Please design the cap that closes the rear of a servo motor over its angle sensor. Angles and radii are about the shaft; heights are from the cap's joint face.

The turning shaft end reaches 20.2 mm high. The sensor's clamps reach radius 36 and stand 1.7 mm high; their screw heads reach radius 33 and 4.7 mm. Six thin leads come out of a bush at radius 40, 137°, with a collar 12 mm across, and bend inwards to the sensor. They must not be pinched if the cap is put on the wrong way round.

The cap sits on a flat rubber gasket, held by M4 screws into threads on an 88 mm circle at 0, 90, 180 and 280°. Round each screw a washer, 9 mm across and 0.8 mm thick, lies in the gasket, and the cap is screwed down on these. Bolt heads 10 mm across stand at 56.5° and every 90° on a 123 mm circle, and must stay free. The motor is 294 mm long over all, which leaves 24.2 mm of height for the cap.

Paper dust and splashes, IP54. 3,000 a year.

A drum with a side duct covers everything: 78 mm across for the sensor, and an 18 mm wide duct at 137° for the leads. A plain round cap over the bush would be about 97 mm wide, and would lie over the screws' 88 mm circle.

It is pressure die cast in A380, which fills the 2.5 mm wall and gives the duct and ears in one shot. Walls lean 2° to leave the die, and only the joint face is milled.

The cap is 24.2 mm high, with 21.7 mm inside, so the shaft end clears the roof by 1.5 mm. The duct is 13 mm wide inside, enough for the bush's 12 mm collar.

At the foot the wall steps out by 1 mm, which widens the gasket's face to 3.5 mm. Four ears, 4 mm thick, take the screws in 4.5 mm holes. With one screw 10° out of step, the cap fits in only one position. But turned by 90° or 180° it still takes two of the screws, and these can pull its wall down on the leads. So all four screws must be started by hand before any is tightened.

The part in FreeCAD (millimetres):

```python
"""Resolver cover."""

import math
import FreeCAD as App
import Part
from FreeCAD import Vector

OVERALL_L = 294
STOCK = 1  # on the machined faces of the castings
DRAFT = 2
CLEARANCE = {3: 3.4, 4: 4.5, 6: 6.6}
HOUSING_AT, HOUSING_L = 21, 198
RIB_T = 4
REAR_AT = HOUSING_AT + HOUSING_L
REAR_T = 10
COVER_D, COVER_WALL, COVER_R = 78, 2.5, 4
DUCT_R, DUCT_TURN, DUCT_W = 47, 137, 18
COVER_CIRCLE = 88
COVER_M = 4
EAR_D = 11
EAR_T = 4
COVER_TURNS = (0, 90, 180, 280)  # one screw is out of step, so that all four fit only with the duct over the leads' bush
GASKET_GAP = 0.8
SHAFT_L = 40
REAR_END = REAR_AT + REAR_T
COVER_AT = REAR_END + GASKET_GAP
COVER_H = OVERALL_L - SHAFT_L - COVER_AT


def polar(r, angle):
    return r * math.cos(math.radians(angle)), r * math.sin(math.radians(angle))


def root_angle(width):
    """Half the angle that an arm takes up on the drum, with its fillets."""
    return math.degrees(math.asin((width / 2 + RIB_T) / (COVER_D / 2 + RIB_T)))


def cover_outline(inset, z, ears=False):
    """The drum over the resolver with the duct on its diagonal."""
    drum_r = COVER_D / 2 - inset
    fillet_r = RIB_T + inset
    arms = [(DUCT_TURN, DUCT_R, DUCT_W)]
    if ears:
        arms += [(turn, COVER_CIRCLE / 2, EAR_D) for turn in COVER_TURNS]
    arms.sort()

    edges = []
    for arm, following in zip(arms, arms[1:] + arms[:1]):
        turn, reach, width = arm
        rotation = App.Rotation(Vector(0, 0, 1), turn)
        half = width / 2 - inset
        root = root_angle(width)
        cx, cy = polar(drum_r + fillet_r, root)  # centre of the fillet
        dx, dy = polar(fillet_r, 225 + root / 2)
        side = [polar(drum_r, root), (cx + dx, cy + dy), (cx, half), (reach, half)]
        a, b, c, d = [rotation.multVec(Vector(x, -y, z)) for x, y in side]
        h, g, f, e = [rotation.multVec(Vector(x, y, z)) for x, y in side]
        tip = rotation.multVec(Vector(reach + half, 0, z))
        edges += [
            Part.Arc(a, b, c).toShape(),
            Part.LineSegment(c, d).toShape(),
            Part.Arc(d, tip, e).toShape(),
            Part.LineSegment(e, f).toShape(),
            Part.Arc(f, g, h).toShape(),
        ]

        # along the drum to the next arm
        start = turn + root
        end = following[0] - root_angle(following[2])
        if end < start:
            end += 360
        drum = [Vector(*polar(drum_r, angle), z) for angle in (start, (start + end) / 2, end)]
        edges.append(Part.Arc(*drum).toShape())
    return Part.Wire(edges)


def drafted(inset, top, ears=False):
    """The outline from the underside of the stock up to top, with draft."""
    top_inset = inset + (top + STOCK) * math.tan(math.radians(DRAFT))
    return Part.makeLoft(
        [cover_outline(inset, -STOCK, ears), cover_outline(top_inset, top, ears)], True, True
    )


def cover_room(wall=COVER_WALL):
    top = COVER_H - wall
    room = drafted(wall, top)
    top_edges = [e for e in room.Edges if e.BoundBox.ZMin > top - 0.01]
    return room.makeFillet(COVER_R - wall, top_edges)


def cover_casting():
    casting = cover_room(0).fuse(drafted(-1, EAR_T, ears=True))
    return casting.cut(cover_room()).removeSplitter()


size = 4 * DUCT_R
stock = Part.makeBox(size, size, 2 * STOCK, Vector(-size / 2, -size / 2, -2 * STOCK))
cover = cover_casting().cut(stock)
for turn in COVER_TURNS:
    x, y = polar(COVER_CIRCLE / 2, turn)
    cover = cover.cut(Part.makeCylinder(CLEARANCE[COVER_M] / 2, EAR_T, Vector(x, y, 0)))

result = cover
Part.show(result)
```
